- Orbits inside a ring of pins in a robot reducer and steps back by 1/51 of a turn per orbit. Two work side by side in 16.2 mm, half a turn apart.
- Pins: 52, of 3 mm, on a 114 mm circle. Orbit radius 0.9 mm.
- From the centre, with X through the cranks: roller sets 22 mm across and 8 mm wide at X ±36.
- Posts that don't orbit pass through: four of 17 mm at radius 38.5, 42 degrees either side of X; two of 18.5 mm at Y ±37.5.
- A central passage 31 mm across must stay free.
- Load: 49 N m rated, 245 N m for a moment, with up to 6.1 kN on a roller set.
- Play at the pins may cost 0.5 arcmin at most. The disc may run warmer than the pin ring. Greased.
- The works has no form grinder.
- 10,000 a year.

Rollers and pins run directly on this part, so it is bearing steel 100Cr6: forged, milled with stock on the flanks, hardened, then ground.

A step of 1/51 turn needs 51 lobes, one fewer than the pins. The number is odd, so the same disc turned half round serves in both places. The working flanks have 0.003 mm of play: 0.006 / 45.9 rad is 0.45 arcmin. Tips open to 0.15 mm and roots are relieved by 0.35 mm, so a warm disc can't wedge there. The relief is also where the wheel runs out, as the flanks are ground in strokes.

Windows keep at least 2 mm round each post, 1.1 mm after the orbit. The two on Y are curved slots, stopped short to leave spokes 3.6 mm wide that brace the 5.25 mm rim. The 35 mm centre hole clears the passage by 1.1 mm. Four 5.5 mm holes bolt the disc down while its lobes are cut. At 8 mm thick, two discs fit with 0.2 mm to share.

The model, in CadQuery:

```python
"""Cycloid disc. Both discs are alike: with an odd number of lobes, half a turn puts a tip where a root was."""

import math
import cadquery as cq

PINS = 52
LOBES = PINS - 1
PIN_CIRCLE = 114
PIN_D = 3
THROW = 0.9
FLANK_PLAY, WORKING_ARC = 0.003, 65  # 0.45 arcmin at the output
TIP_PLAY, ROOT_RELIEF, ROOT_D = 0.15, 0.35, 2.5  # the grinding wheel runs out in the root's relief
MODULE = 1
GEAR_TEETH = 24
CENTRE_TEETH = 48  # the robot's centre gear
CRANK_R = MODULE * (GEAR_TEETH + CENTRE_TEETH) / 2
LEAD_IN = 0.5
EDGE = 0.3
SCREW_R = 38.5
SCREW_ANGLE = 42
DOWEL_R = 37.5
POST_BOSS = 17
DOWEL_BOSS = 18.5  # keeps the taper pin's centre 1.5 diameters from the post's sides
DISC_T = 8
DISC_BORE = 35
WINDOW_ROOM = 2  # round the posts: the throw, and 1.1 to spare
SCREW_WINDOW, DOWEL_WINDOW = POST_BOSS + 2 * WINDOW_ROOM, DOWEL_BOSS + 2 * WINDOW_ROOM
WINDOW_SPREAD = 9  # the middle windows run on so many degrees each way, up to the spokes that brace the rim
CLAMP_R, CLAMP_ANGLE, CLAMP_HOLE = 23, 55, 5.5  # the disc is bolted down here while its lobes are cut
ECCENTRIC_D = 15
ROLLER_D = 3.5
ROLLER_BORE = ECCENTRIC_D + 2 * ROLLER_D  # each set is picked by grade for its gauged bore and eccentric: no play, within 0.001


def polar(radius, angle):
    return radius * math.cos(math.radians(angle)), radius * math.sin(math.radians(angle))


def beside_cranks(radius, angle):
    """Four places, that angle to each side of each crank."""
    return [polar(radius, a) for a in (angle, 180 - angle, 180 + angle, -angle)]


CRANK_AT = [(CRANK_R, 0), (-CRANK_R, 0)]
SCREW_AT = beside_cranks(SCREW_R, SCREW_ANGLE)
CLAMP_AT = beside_cranks(CLAMP_R, CLAMP_ANGLE)


def rims(part, diameter):
    """The circular edges with this diameter."""
    return part.edges("%CIRCLE").filter(lambda e: abs(2 * e.radius() - diameter) < 1e-3)


def lobe_point(lobe):
    """The disc's flank, so many lobes on from the root on +X: a shortened epicycloid less the pin's radius and the play."""
    turn = 360 * lobe / LOBES
    past_work = max(360 * abs(lobe - round(lobe)) - WORKING_ARC, 0) / (180 - WORKING_ARC)
    relief = math.sin(past_work * math.pi / 2) ** 2
    play = FLANK_PLAY * (1 - relief) + TIP_PLAY * relief
    ring = cq.Vector(*polar(PIN_CIRCLE / 2, turn))
    orbit = cq.Vector(*polar(THROW, PINS * turn))
    point = ring - orbit - (ring - orbit * PINS).normalized() * (PIN_D / 2 + play)
    return point.x, point.y


ROOT_R = lobe_point(0)[0] - ROOT_RELIEF + ROOT_D / 2  # to the centres of the roots' reliefs


def lobe_steps(count):
    """Places from one tip to the next, closer together in the tight root."""
    return [k / count - 0.5 + 0.7 * math.sin(math.tau * k / count) / math.tau for k in range(count + 1)]


def curved_slot(radius, spread, width):
    """A slot on the +Y side, whose centre line runs so many degrees each way."""
    inner, outer = radius - width / 2, radius + width / 2
    return (
        cq.Workplane("XY")
        .moveTo(*polar(outer, 90 - spread))
        .threePointArc(polar(outer, 90), polar(outer, 90 + spread))
        .tangentArcPoint(polar(inner, 90 + spread), relative=False)
        .threePointArc(polar(inner, 90), polar(inner, 90 - spread))
        .tangentArcPoint(polar(outer, 90 - spread), relative=False)
        .close()
    )


def middle_window():
    """The disc's window round the taper pin's post on the +Y side."""
    return curved_slot(DOWEL_R, WINDOW_SPREAD, DOWEL_WINDOW).extrude(DISC_T)


window = middle_window()

outline = cq.Workplane("XY")
for k in range(LOBES):
    outline = outline.spline([lobe_point(k + step) for step in lobe_steps(24)])  # ground in strokes, not by a form wheel

disc = (
    outline.wire().extrude(DISC_T)
    .polarArray(ROOT_R, 0, 360, LOBES).circle(ROOT_D / 2).cutBlind(DISC_T)
    .moveTo(0, 0).circle(DISC_BORE / 2).cutBlind(DISC_T)
    .pushPoints(CRANK_AT).circle(ROLLER_BORE / 2).cutBlind(DISC_T)
    .pushPoints(CLAMP_AT).circle(CLAMP_HOLE / 2).cutBlind(DISC_T)
    .pushPoints(SCREW_AT).circle(SCREW_WINDOW / 2).cutBlind(DISC_T)
    .cut(window)
    .cut(window.rotate((0, 0, 0), (0, 0, 1), 180))
)
disc = rims(disc, DISC_BORE).chamfer(LEAD_IN)
disc = rims(disc, ROLLER_BORE).chamfer(EDGE)

result = disc
```
